A hand-pushed cart carries a lifting mast. This rail crosses the base under the mast's rear posts and joins the two sides of the frame. Two are needed a year.

All places are in mm from the rail's right end. The neighbours are 30 mm wide, with M8 threads in their ends.

- It fits between two side rails 710 apart, each of which takes an M8 screw on its centreline.
- Mast posts stand on top at 145, 335, 450, 496 and 655.
- Sills meet its front face at 180, 285, 525 and 625.
- Two short posts below, at 230 and 555, hold it down to the lower tier.
- Four props bear flat on its underside at 265, 335, 450 and 496.
- The arm's moment of 150 N m, over posts 250 apart, pulls up on this rail with 600 N.
- Brackets will be added later at unknown places.

The later brackets ask for slots, so I saw the rail from 30 mm slotted profile in 6063-T6, 710 mm long. Both ends are tapped M8, 18 mm deep, in the core.

Each joint is a 9 mm hole through the rail. The screws for the mast posts enter from below, those for the two hold-down posts from above, and those for the sills from the side. Three props stand right under mast posts, so no head may project. The slot is opened to 13.5 mm at each head, which then sits on the slot's floor, 8.5 mm down. An 8 mm head ends 0.5 mm below the face.

As a hard case I put all 600 N midway between the hold-down posts, 325 mm apart. That gives 600 x 0.325 / 4 = 49 N m, or about 33 MPa at a drilled section, far below the alloy's yield of about 170 MPa.

The part in CadQuery (millimetres):

```python
"""Rear tower rail. It runs along z from its right end (z = 0), with its top at +y and its front at -x."""

import cadquery as cq

CELL = 30
SLOT_MOUTH, SLOT_LIP, SLOT_WIDE, SLOT_KNEE, SLOT_FLOOR, SLOT_DEEP = 8.2, 2, 16.5, 5.5, 10.5, 8.5
CORE_HOLE, CORNER_WALL, PROFILE_EDGE = 6.8, 1.3, 1
END_THREAD, END_TAPPED, HEAD_HOLE = 8, 18, 13.5
CLEAR = 9
WIDTH = 770
SPAN = WIDTH - 2 * CELL
HOLD_DOWN_X = (-125, 200)  # short posts that tie the tiers together under the towers
RIGHT_TOWER_X, LEFT_TOWER_X, GUIDE_X = (-210, -20), (300, 141), 95  # outer post, inner post
SILL_X = (-175, -70, 170, 270)
TOWER_X = (*RIGHT_TOWER_X, *LEFT_TOWER_X, GUIDE_X)
HALF = CELL / 2


def slot_points(half):
    """The slot of the face at x = half, from its lower lip to its upper."""
    side = [(half, SLOT_MOUTH / 2), (half - SLOT_LIP, SLOT_MOUTH / 2), (half - SLOT_LIP, SLOT_WIDE / 2), (half - SLOT_KNEE, SLOT_WIDE / 2), (half - SLOT_DEEP, SLOT_FLOOR / 2)]
    return [(x, -y) for x, y in side] + side[::-1]


def on_rail(xs):
    return [x + SPAN / 2 for x in xs]


side = slot_points(HALF) + [(HALF, HALF - PROFILE_EDGE), (HALF - PROFILE_EDGE, HALF)]
end = [(-y, x) for x, y in side]
rim = side + end + [(-x, -y) for x, y in side + end]

# square hollows in the corners
hollow_in, hollow_out = SLOT_WIDE / 2 + CORNER_WALL, HALF - CORNER_WALL
hollow, hollow_pitch = hollow_out - hollow_in, hollow_out + hollow_in

rail = (
    cq.Workplane("XY")
    .polyline(rim)
    .close()
    .moveTo(0, 0)
    .circle(CORE_HOLE / 2)
    .rarray(hollow_pitch, hollow_pitch, 2, 2)
    .rect(hollow, hollow)
    .extrude(SPAN)
)

# tapped ends
rail = rail.cut(cq.Workplane("XY").circle(END_THREAD / 2).extrude(END_TAPPED))
rail = rail.cut(cq.Workplane("XY", origin=(0, 0, SPAN)).circle(END_THREAD / 2).extrude(-END_TAPPED))

# screw holes, with room for the head: towers from below, hold-downs from above, sills from both sides
result = (
    rail
    .copyWorkplane(cq.Workplane("XZ", origin=(0, -HALF, 0)))
    .pushPoints([(0, at) for at in on_rail(TOWER_X)])
    .cboreHole(CLEAR, HEAD_HOLE, SLOT_DEEP)
    .copyWorkplane(cq.Workplane("ZX", origin=(0, HALF, 0)))
    .pushPoints([(at, 0) for at in on_rail(HOLD_DOWN_X)])
    .cboreHole(CLEAR, HEAD_HOLE, SLOT_DEEP)
    .copyWorkplane(cq.Workplane("YZ", origin=(HALF, 0, 0)))
    .pushPoints([(0, at) for at in on_rail(SILL_X)])
    .cboreHole(CLEAR, HEAD_HOLE, SLOT_DEEP)
    .copyWorkplane(cq.Workplane("ZY", origin=(-HALF, 0, 0)))
    .pushPoints([(at, 0) for at in on_rail(SILL_X)])
    .hole(HEAD_HOLE, SLOT_DEEP)
)
```
